We need an end-of-travel cushion inside the front of an electric cylinder, 600 a year.

It lies on the flat floor of a round recess, 40 mm in diameter. A 25 mm rod slides through the middle. The rod's bush ends flush with the floor, 28 mm outside, in a seat chamfered to 29 mm. The piston that arrives has a flat face 35.8 mm across with a 0.3 mm edge chamfer.

At the end of the working stroke that face is still 8 mm from the floor, and the drive needs up to 3.5 mm of free travel to stop. Contact happens only at low speed, during set-up or after a wrong setting, with up to 2150 N behind it, the servo's peak push. There is some grease about. The cushion must never touch the rod.

A flat ring is enough, because this cushion meets slow contact and not a crash at speed. I cut it from 4 mm polyurethane sheet of 95 Shore A, which needs no mould, and bond it to the recess floor.

The 4 mm thickness leaves 4 mm of free travel, against the 3.5 mm needed. The outside is 39.5 mm, so the ring drops into the 40 mm recess. The 27 mm hole clears the rod by 1 mm all round.

The piston bears between 27 and about 35.2 mm, an area of some 400 mm². At 2150 N that is 5.4 MPa, which squeezes sheet of this hardness by about a tenth, or 0.4 mm. That displaces some 160 mm³. The ring can bulge at both edges, so a little over half of that, some 90 mm³, goes inward. The wall of the hole, about 300 mm², then moves in by some 0.3 mm on average. The glue holds its bottom, so its top moves up to twice as far, about 0.6 mm. A ring bonded fully to one side of the recess still has 0.75 mm to the rod. The outer 2 mm of the ring lies outside the piston's face and adds bonding area.

The model, in OpenSCAD:

```openscad
// Front bumper.

$fn = 192;

front_bumper = [27, 39.5, 4];  // inside diameter, outside diameter, length
eps = 0.01;

module ring(inside, outside, length) {
    difference() {
        cylinder(d = outside, h = length);
        translate([0, 0, -eps])
            cylinder(d = inside, h = length + 2 * eps);
    }
}

ring(front_bumper[0], front_bumper[1], front_bumper[2]);
```
